Behind the camera turret of a white toy tank a fixed fairing slopes down to the tail. A black panel on its right side should make it look like a window. We need 100,000 a year.

Measured rearward from midway between the axles, and up from a level 18 below them, in mm:

- The fairing's side is a smooth curved wall, about 17.8 from the centre plane at 18 rearward and 13.4 at 36, both taken 45 up, leaning in by about 7° at the first and 12° at the second.
- The turret comes down onto a slope that starts 8.5 rearward and 40.3 up and rises rearward at 40°. The panel must stay below it.
- The fairing's upper edge falls from about 51 up at 21 rearward to 42.7 at 41.
- The bonnet below falls from about 40.5 at 9 rearward to 35 at 46.
- It carries no load, but fingers will pick at its edges.

This is a trim piece that must sit tight on a curved wall. Black ABS, injection moulded, bonds well to an ABS body and needs no finishing.

The inner face copies the fairing's wall with 0.04 mm left for cement, so glue holds it over its whole area and there is no hollow edge to pick at. The outer face is the same surface 1.0 mm further out, which keeps the wall even.

Seen from the side it runs from 9.2 to 46.5 mm rearward. The front edge rises less steeply than the turret's slope and so stays under it. The top is an arc just below the fairing's own edge, and the bottom follows the bonnet. At the tail it ends 3.3 mm high instead of in a point, which would be weak and hard to fill. The mould opens across the tank, and the curved wall has no undercut that way.

The part in CadQuery (millimetres):

```python
"""Right fairing panel."""

import math
import cadquery as cq

GLUE = 0.04  # the gap in a cemented seat
CANOPY_Z = (44, 57)
CANOPY_LOW = ((0, 50), (8.5, 46.5), (14.2, 36.5), (18.5, 18.5), (20.6, -1), (18, -16.5), (11.4, -27), (0, -31.6))
CANOPY_HIGH = ((0, 44), (7.4, 41.2), (12.5, 32.5), (17, 17.5), (18.7, 0), (16, -12.5), (9.6, -20.2), (0, -23.3))
CANOPY_BELLY = 0.1
ACCENT_T, FAIRING_INSET = 1.0, 0.7  # the black panels on the fairing's sides, and their outline (y, z)
ACCENT = (
    cq.Workplane("YZ")
    .moveTo(9.2, 40.6)
    .lineTo(21.9, 49.4)
    .threePointArc((34, 45.6), (46.5, 38.6))
    .lineTo(46.5, 35.3)
    .threePointArc((27, 38.9), (9.2, 40.6))
    .close()
)
LENS_Z = 50.8


def egg(half, count=32):
    """Points and outward normals round a symmetric plan that is given by its +x half."""
    points = [*half, *((-x, y) for x, y in half[-2:0:-1])]
    line = cq.Edge.makeSpline([cq.Vector(x, y, 0) for x, y in points], periodic=True)
    return [
        (line.positionAt(k / count), cq.Vector(0, 0, 1).cross(line.tangentAt(k / count)))
        for k in range(count)
    ]


def ring(points):
    edge = cq.Edge.makeSpline(points, periodic=True, parameters=list(range(len(points) + 1)))
    return cq.Wire.assembleEdges([edge])


def canopy_plan(z, inset):
    """The canopy's outline at height z, so far inside its leaning wall."""
    points = []
    for (low, out), (high, _) in zip(egg(CANOPY_LOW, 40), egg(CANOPY_HIGH, 40)):
        lean = (high - low) * (1 / (CANOPY_Z[1] - CANOPY_Z[0]))
        shift = inset * math.hypot(1, lean.dot(out))
        points.append(low + lean * (z - CANOPY_Z[0]) - out * shift + cq.Vector(0, 0, z))
    return points


def canopy(inset=0.0):
    """The leaning, slightly bellied walls that turret and fairing share."""
    belly = lambda z: CANOPY_BELLY * math.cos(math.pi * (z - LENS_Z) / 18)
    return cq.Solid.makeLoft([ring(canopy_plan(z, inset - belly(z))) for z in range(28, 65, 2)])


def make_left_fairing_panel():
    return (
        ACCENT.extrude(30)
        .intersect(cq.Workplane(obj=canopy(FAIRING_INSET - GLUE - ACCENT_T)))
        .cut(cq.Workplane(obj=canopy(FAIRING_INSET - GLUE)))
    )


result = make_left_fairing_panel().mirror("YZ")
```
